The cover over a robot's shoulder motor is bolted to an upright wall, but its lower edge only hangs 5.5 mm above a milled shelf, and that gap must be closed against splashed water and cleaner. Seen from above, with the turret's axis as origin, the edge is 5 to 7 mm wide and its middle runs from (-170, -62) to (-161, -224), (166, -224) and (181, -62), where it meets the wall and its 1.25 mm gasket. For the first 4 mm above the shelf the wall's foot stands out, to y = -63 at the -X end and y = -65 at the +X end. The cover slides in sideways from the -Y side and comes off for service, the shelf may not be drilled, and 600 seals are needed a year.

No screw presses the edge down, so the seal has to be soft enough to close under the cover's own position. Solid rubber would hold the cover up. I use closed-cell sponge, which doesn't soak up water.

It is 8 mm thick, so the edge sinks 2.5 mm, about a third. That takes up the scatter of a cast edge. The strip is 18 to 20 mm wide against an edge of 5 to 7, so the edge still lands on it if the casting is a few millimetres out.

One U-shaped piece follows all three sides, so there is no joint at the corners. Its legs run to the wall's face at y = -62. Legs that just cleared the wall's foot, at y = -63.5 and -65.5, would stop short of the squeezed gasket, by 0.25 mm at the -X end and 2.25 mm at the +X end, and leave a small leak in both corners. Cut to y = -62, they are 1.25 mm too long for the gasket, and 1 and 3 mm too long for the foot, which the sponge takes up: its lower half is squeezed against the foot, and its upper half laps over the foot onto the gasket. At the +X end the cover then squeezes this lap from 4 mm to 1.5. The gasket goes on before the strip, and a thin blade tucks the legs' ends under the cover's edge as it closes, so that no sponge is pinched on the gasket. A steel-rule die cuts the outline, and the strip is glued to the shelf, which needs no holes.

The part in build123d (millimetres):

```python
"""Deck strip."""

from build123d import *

WAYS = {"+X": ((1, 0, 0), (0, 1, 0)), "-X": ((-1, 0, 0), (0, 1, 0)), "+Y": ((0, 1, 0), (1, 0, 0)),
        "-Y": ((0, -1, 0), (1, 0, 0)), "+Z": ((0, 0, 1), (1, 0, 0)), "-Z": ((0, 0, -1), (1, 0, 0))}
CUT = Mode.SUBTRACT


def area(points):
    return sum(a[0] * b[1] - a[1] * b[0] for a, b in zip(points, [*points[1:], points[0]])) / 2


def outline(points, radius=0):
    with BuildSketch() as sketch:
        Polygon(*(points if area(points) > 0 else points[::-1]), align=None)
        if radius:
            fillet(sketch.vertices(), radius)
    return sketch.sketch


def level(axis, height, sketch):
    """The sketch set square to an axis ("X", "Y", "Z"), or parallel to a plane."""
    if isinstance(axis, Plane):
        return axis.offset(height) * sketch
    return {"X": Plane.YZ.offset(height), "Y": Plane.XZ.offset(-height), "Z": Plane.XY.offset(height)}[axis] * sketch


def pad(axis, sketch, start, end, mode=Mode.ADD):
    way = axis.z_dir if isinstance(axis, Plane) else WAYS["+" + axis][0]
    extrude(level(axis, start, sketch), amount=end - start, dir=way, mode=mode)


def machine(cuts):
    for cut in cuts:
        add(cut.solids(), mode=CUT)


# The legs are cut to the wall's face, so that their soft ends press on its foot and its gasket
DECK_STRIP, DECK_STRIP_T = [(-179, -62), (-170, -233), (174, -233), (189, -62), (170, -62), (156, -214), (-152, -214), (-161, -62)], 8
sketch = outline(DECK_STRIP, 2)
thickness = DECK_STRIP_T
cuts = ()
windows = ()

with BuildPart() as piece:
    pad("Z", sketch, 0, thickness)
    for window in windows:
        pad("Z", window, 0, thickness, CUT)
    machine(cuts)

result = piece.part
```
